A cabinet door, 960 mm wide, is to stop at 120° and stay there in the wind. A swinging arm on the sill carries a 12 mm upright pin; the part wanted here guides that pin along the door's foot. Take as datum the spot where the pin stands with the door wide open. From there it travels 511 mm in a straight line toward the latch side as the door shuts. A loose collar round the pin, 18 mm across and 6 mm high, rides on top and must fall in and lock at the open end. The part can sit on a steel rib of the door, whose flat top reaches from 20 to 35 mm in front of the pin's line; the door's skin begins there. The wind's load is 1.2 kN, mostly along the line. Yearly need: 500.

One flat strip of 3 mm S235 can guide, stop and lock, so I laser-cut it and weld it to the rib. It is 559 x 51 mm. Its front edge lies 31 mm ahead of the pin's line, so it overlaps the rib by 11 mm and stays 4 mm clear of the skin.

The slot is 12.5 mm wide and runs 3 mm past the pin's shut position, so that the latch and not the stay decides where the door closes. At the open end it widens into a pocket, 18.5 mm wide and 26 mm long. The collar drops through there, and the shoulders where the slot narrows again hold it. The pocket's extra 8 mm of length lets the collar fall before the door reaches its stop.

Beyond the pocket 16 mm of metal remains. Taken as a cantilever it sees 1,200 x 9.25 / 128 mm³ = 87 MPa.

The model, in FreeCAD:

```python
"""Stay track. Lies on the door's lowest rib; the origin is where the pin stands with the door wide open."""

import math
import FreeCAD as App
import Part
from FreeCAD import Vector

DOOR_T = 2
DOOR_OUT = 22
HINGE_X = 470
HINGE_Y = -27
DOOR_SWING = 120
STAY_X = 180
STAY_Y = 20
STAY_PIN = 12
TRACK_Y = 15
TRACK_END = 180
TRACK_T = 3
TRACK_POCKET = 26
STAY_COLLAR = 18
SWING = App.Rotation(Vector(0, 0, 1), DOOR_SWING)
STAY_OPEN = Vector(HINGE_X, HINGE_Y, 0) + SWING.multVec(Vector(TRACK_END - HINGE_X, TRACK_Y - HINGE_Y, 0))
STAY_L = (STAY_OPEN - Vector(STAY_X, STAY_Y, 0)).Length
STAY_LEAN = math.degrees(math.asin((STAY_Y - TRACK_Y) / STAY_L))
TRACK_START = STAY_X - STAY_L * math.cos(math.radians(STAY_LEAN))


def slot(length, width, x):
    """A slot along X with round ends, centred on (x, 0) and as high as the track is thick."""
    r = width / 2
    x1, x2 = x - length / 2 + r, x + length / 2 - r
    wire = Part.Wire([
        Part.LineSegment(Vector(x1, -r, 0), Vector(x2, -r, 0)).toShape(),
        Part.Arc(Vector(x2, -r, 0), Vector(x2 + r, 0, 0), Vector(x2, r, 0)).toShape(),
        Part.LineSegment(Vector(x2, r, 0), Vector(x1, r, 0)).toShape(),
        Part.Arc(Vector(x1, r, 0), Vector(x1 - r, 0, 0), Vector(x1, -r, 0)).toShape(),
    ])
    return Part.Face(wire).extrude(Vector(0, 0, TRACK_T))


run = TRACK_END - TRACK_START + 3
y_low = DOOR_T + 4 - DOOR_OUT - TRACK_Y
track = Part.makeBox(run + 45, 20 - y_low, TRACK_T, Vector(-run - 20, y_low, 0))
track = track.cut(slot(run + STAY_PIN, STAY_PIN + 0.5, -run / 2))
track = track.cut(slot(TRACK_POCKET, STAY_COLLAR + 0.5, (STAY_COLLAR + 0.1 - TRACK_POCKET) / 2))

result = track
Part.show(result)
```
